Design the lid of a wheel guard. It closes the guard against coolant and joins its wall, about 3 kg with flaps, to two guide sleeves. 20 a year.

Millimetres from the spindle's axis, x away from the machine's slide:

- Wall: 2 mm mild steel, open at the back. Outer corners (-258, ±260), (130, ±260), (260, ±130); the front four bends have 4 mm outside radius.
- Sleeves: 40 mm square steel bars, upright at (0, ±135), passing through the lid.
- Spindle head inside: 224 wide, front at x = 112, corners cut from (40, ±112) to (112, ±40).
- Slide: 310 wide, from x = -160 backward.
- Switch rod: 4 mm, upright at (-140, 135). The lid must press down on its 16 mm collar.

The guard slides 160 mm down the head. Head and guard are fitted together, moving the last 135 mm level toward the slide, where the rod already stands.

Everything here happens in one plane, so the lid is a flat 2 mm blank, laser-cut from mild steel. It is welded to wall and sleeves, and the whole guard is then powder-coated against the wet. The sleeves' bores are plugged for this, as they have only 0.1 mm of play on their guide rods.

The outline follows the wall's outside, with the same 4 mm corners, so the seam runs along one edge. The opening leaves 3 mm at the head's front and sides and 4 mm round the slide: enough to slide freely, and little for spray to escape by. It is open at the back, because the slide has to enter there when the head is hung.

Two notches, 40 mm square, hold each sleeve on three sides, which gives long welds where the guard's weight passes over.

The rod gets a slot 7 mm wide, open toward the slide, so it enters sideways during fitting. It has 1.5 mm on each side. The 16 mm collar can't pass, and the lid lands on 4.5 mm of it either side of the slot.

CAD program (OpenSCAD, mm):

```openscad
// Guard top, drawn about the spindle's axis; z is up from the floor.

$fn = 96;

SPINDLE_X = 685;
SKIN = 2;
SLIDE_X = [410, 525];
SLIDE_HALF = 155;
HEAD_HALF = 112;
HEAD_FLAT = 40;
HEAD_BACK = SLIDE_X[1] + 1 - SPINDLE_X;  // the head's back stands 1 off the slide
GUARD_HALF = 260;
GUARD_FLAT = 130;
GUARD_Z = [1328, 1453];
GUARD_LINE = [
    [-GUARD_HALF + 2, -GUARD_HALF],
    [GUARD_FLAT, -GUARD_HALF],
    [GUARD_HALF, -GUARD_FLAT],
    [GUARD_HALF, GUARD_FLAT],
    [GUARD_FLAT, GUARD_HALF],
    [-GUARD_HALF + 2, GUARD_HALF]
];
ROD_Y = 135;
SLEEVE = 40;
PULL_ROD_AT = [SLIDE_X[1] + 20 - SPINDLE_X, 135];

h = HEAD_HALF + 3;
f = HEAD_FLAT + 2;
side = SLIDE_HALF + 4;
half = [
    [-GUARD_HALF, side],
    [HEAD_BACK + 3, side],
    [HEAD_BACK + 3, h],
    [-SLEEVE / 2, h],
    [-SLEEVE / 2, ROD_Y + SLEEVE / 2],
    [SLEEVE / 2, ROD_Y + SLEEVE / 2],
    [SLEEVE / 2, h],
    [f, h],
    [h, f]
];

// Rounds the outer corners of a 2D shape by r.
module rounded(r) {
    offset(r = r) offset(delta = -r) children();
}

// The guard's outline, its two corners at the back left square.
module guard_outline() {
    rounded(2 * SKIN) polygon(GUARD_LINE);
    translate(GUARD_LINE[0]) square([4 * SKIN, 2 * GUARD_HALF]);
}

// The opening for the head, the slide and the rod sleeves.
module head_opening() {
    polygon(concat(half, [for (i = [len(half) - 1 : -1 : 0]) [half[i][0], -half[i][1]]]));
}

// The slot for the pull rod, open to the back.
module pull_rod_slot() {
    translate([HEAD_BACK - 5, PULL_ROD_AT[1] - 3.5])
        rounded(3) square([PULL_ROD_AT[0] + 3.5 - (HEAD_BACK - 5), 7]);
}

translate([0, 0, GUARD_Z[1] - SKIN])
    linear_extrude(height = SKIN)
        difference() {
            guard_outline();
            head_opening();
            pull_rod_slot();
        }
```
